A floating decoy's head turns on this part, and the servo hangs from it. Datum: the hull's flat neck deck, on the neck axis, x toward the tail.

- Deck: 57 mm across, with a 35 × 16 mm window centred at x = 5.6. A 2 mm sponge gasket wants squeezing to 1.3 mm. Four 2.9 mm screws at (±8, ±15), each with a recess 6.3 mm wide and 0.6 mm deep.
- Spindle: 8.8 mm, brass, with an O-ring. Its 12 mm collar tops out at z = −5.6, and a 14 mm washer lies at z = 10.8.
- Servo: lug faces at z = −20.75, holes at x = −8.4 and 19.6 for 2.2 mm screws.
- Hub above: underside at z = 4.8 in the rim, outside radius 24, 7.5 further in, with an 8 mm radius free round the spindle. Its tail-side lug, 12° wide from radius 20.2 outward and reaching down to z = 4.8, must stop at 93° each way.

Lifting brings 36 N and 3.6 N·m. A hand may twist 3 N·m into the stops. 2,000 a year.

Bearing, stops and servo mount all need to agree with one axis, so I put them in one acetal moulding, which runs well on brass in the wet.

The sleeve is 16 mm long and 14 mm outside. A long cored hole has draft, so it is reamed to 9.0 mm afterwards for an even fit and seal.

The plate is 59 mm across and 2.8 mm thick. Four spacers, 1.9 mm long, drop into the deck's recesses and hold the gap at 1.3 mm, provided that the driver's clutch lets go as they seat: each bears on 14.5 mm² of the deck's polyethylene, which yields at about 25 MPa, or 360 N a screw. The pull turns with the head. At worst, with the head turned 28°, one screw sees about 3,600 × √((8 / 256)² + (15 / 900)²) + 9 = 137 N under the full lift.

Two posts hang 22 mm to the servo's lugs, stiffened by ribs 10 mm wide. The front one is hollowed to clear the spindle's collar by 0.3 mm.

The stops, 2.8 mm high and 12° wide, stand 105° either side of the tail. Half of the block's width and half of the lug's, 6° each, bring contact to 93°.

The part in CadQuery (millimetres):

```python
"""Neck ring. The grey ring, with the sleeve that the spindle turns in, the head's two end stops and the servo's posts. The bore is cored with draft, then reamed. z = 0 is the underside of the plate, 1.3 above the deck."""

import math
import cadquery as cq

NECK_SEAT = 142.8
DRAFT, LOW_DRAFT = 1, 0.6
TAN, LOW_TAN = math.tan(math.radians(DRAFT)), math.tan(math.radians(LOW_DRAFT))
PILOT = {2.2: 1.7, 2.9: 2.3, 3.5: 2.7}  # for thread-forming screws
CLEAR = {2.2: 2.5, 2.9: 3.2, 3.5: 3.8}
LEAD_IN = 0.4
ROOT_R = 0.6
SQUEEZED = 1.3
SPACER_D = 6
NECK_FLANGE_T = 1.5
DECK_Z = NECK_SEAT + NECK_FLANGE_T
SPACER_SUNK = 0.6
RING_D, RING_T = 59, 2.8
RING_Z = DECK_Z + SQUEEZED
SLEEVE_D, SLEEVE_BORE, SLEEVE_UP, SLEEVE_DOWN = 14, 9, 9.5, 6.5
NECK_SCREWS = [(x, y) for x in (-8, 8) for y in (-15, 15)]
STOP_TURN = 93
STOP_FROM = 20.2
STOP_TO = 23.1
STOP_ANGLE = 12
STOP_HIGH = 2.8
END_PLAY = 0.4
COLLAR_D = 12
COLLAR_T = 5
SPINDLE_Z = RING_Z - SLEEVE_DOWN - END_PLAY - COLLAR_T
HORN_SLOT_DEEP = 3.2
SERVO_POST_D, SERVO_POST_PLAY, SERVO_RIB_WIDE, SERVO_RIB_T, SERVO_PILOT_DEEP = 4.4, 0.3, 10, 1.6, 9  # the servo hangs on two posts of the ring
SERVO_X = 5.6
SERVO_LUG_T = 2.5
SERVO_HOLES = 28
HORN_TOP = 15
HORN_T = 1.5
SERVO_Z = SPINDLE_Z + (HORN_SLOT_DEEP + HORN_T) / 2 - HORN_TOP  # the horn rides halfway up its slot
SERVO_SCREWS = [(SERVO_X + s * SERVO_HOLES / 2, 0) for s in (-1, 1)]
SIDES = (-1, 1)  # left, right


def turned(points):
    """A solid of revolution about Z from (radius, z) corners; a third number rounds the corner."""
    corners = [p[:2] for p in points]
    profile = cq.Sketch().polygon(corners + corners[:1])
    for r, z, rounding in (p for p in points if len(p) == 3):
        profile = profile.vertices(cq.selectors.NearestToPointSelector((r, z, 0))).fillet(rounding).reset()
    return cq.Workplane("XZ").placeSketch(profile).revolve(360, (0, 0, 0), (0, 1, 0))


def spacer(high):
    """A ring on z = 0 that a 2.9 screw clamps through."""
    r, bore = SPACER_D / 2, CLEAR[2.9] / 2
    return turned([(bore, 0), (r, 0), (r - high * TAN, high - 0.3), (r - 0.3, high), (bore + high * TAN, high)])


def stop_block(r_out, angle, high):
    """A drafted piece of a ring on z = 0, astride +x."""
    c, s = math.cos(math.radians(angle / 2)), math.sin(math.radians(angle / 2))
    return (
        cq.Workplane("XY")
        .moveTo(r_out * c, -r_out * s)
        .threePointArc((r_out, 0), (r_out * c, r_out * s))
        .lineTo(STOP_FROM * c, STOP_FROM * s)
        .threePointArc((STOP_FROM, 0), (STOP_FROM * c, -STOP_FROM * s))
        .close()
        .extrude(high, taper=DRAFT)
    )


def pilot_hole(screw, deep):
    """A cored hole down from z = 0 for a thread-forming screw, with its lead-in."""
    r, drawn = PILOT[screw] / 2, deep / 2 * LOW_TAN
    return turned([(0, 0), (r + drawn + LEAD_IN, 0), (r + drawn, -LEAD_IN), (r - drawn, -deep), (0, -deep)])


def servo_posts():
    """They hang from the ring to the servo's lugs; the front one is hollowed to pass the spindle's collar."""
    long, room = RING_Z - SERVO_Z - SERVO_LUG_T, COLLAR_D / 2 + SERVO_POST_PLAY
    drawn, free = long * LOW_TAN, long - SLEEVE_DOWN
    posts = (
        cq.Workplane("XY")
        .workplane(invert=True)
        .pushPoints(SERVO_SCREWS)
        .circle(SERVO_POST_D / 2 + drawn)
        .extrude(long, taper=LOW_DRAFT)
        .pushPoints(SERVO_SCREWS)
        .rect(SERVO_RIB_T + 2 * drawn, SERVO_RIB_WIDE + 2 * drawn)
        .extrude(long, taper=LOW_DRAFT)
    )
    posts = posts.cut(
        cq.Workplane("XY", origin=(0, 0, -long)).circle(room + free * LOW_TAN).extrude(free, taper=LOW_DRAFT)
    )
    pilot = pilot_hole(2.2, SERVO_PILOT_DEEP).rotate((0, 0, 0), (1, 0, 0), 180)
    for x, y in SERVO_SCREWS:
        posts = posts.cut(pilot.translate((x, y, -long)))
    return posts


reamed = True

r, sleeve, bore, cored = RING_D / 2, SLEEVE_D / 2, SLEEVE_BORE / 2, SLEEVE_BORE / 2 - 0.12
ring = turned([(bore + LEAD_IN, -SLEEVE_DOWN), (sleeve - SLEEVE_DOWN * TAN, -SLEEVE_DOWN), (sleeve, 0, LEAD_IN), (r, 0), (r - RING_T * TAN, RING_T, 1.2), (sleeve, RING_T, 2 * ROOT_R),
               (sleeve - (SLEEVE_UP - RING_T) * TAN, SLEEVE_UP), (cored - (SLEEVE_UP + SLEEVE_DOWN) * LOW_TAN, SLEEVE_UP), (cored, 1.5 - SLEEVE_DOWN)])
if reamed:
    ring = ring.cut(cq.Workplane("XY").circle(bore).extrude(SLEEVE_UP, both=True))
ring = ring.union(servo_posts())
for s in SIDES:
    stop = stop_block(STOP_TO, STOP_ANGLE, STOP_HIGH)
    ring = ring.union(stop.rotate((0, 0, 0), (0, 0, 1), s * (STOP_TURN + STOP_ANGLE)).translate((0, 0, RING_T)))
ring = ring.cut(cq.Workplane("XY").pushPoints(NECK_SCREWS).circle(CLEAR[2.9] / 2).extrude(RING_T))
neck_spacer = spacer(SQUEEZED + SPACER_SUNK).rotate((0, 0, 0), (1, 0, 0), 180)
for x, y in NECK_SCREWS:
    ring = ring.union(neck_spacer.translate((x, y, 0)))

result = ring
```
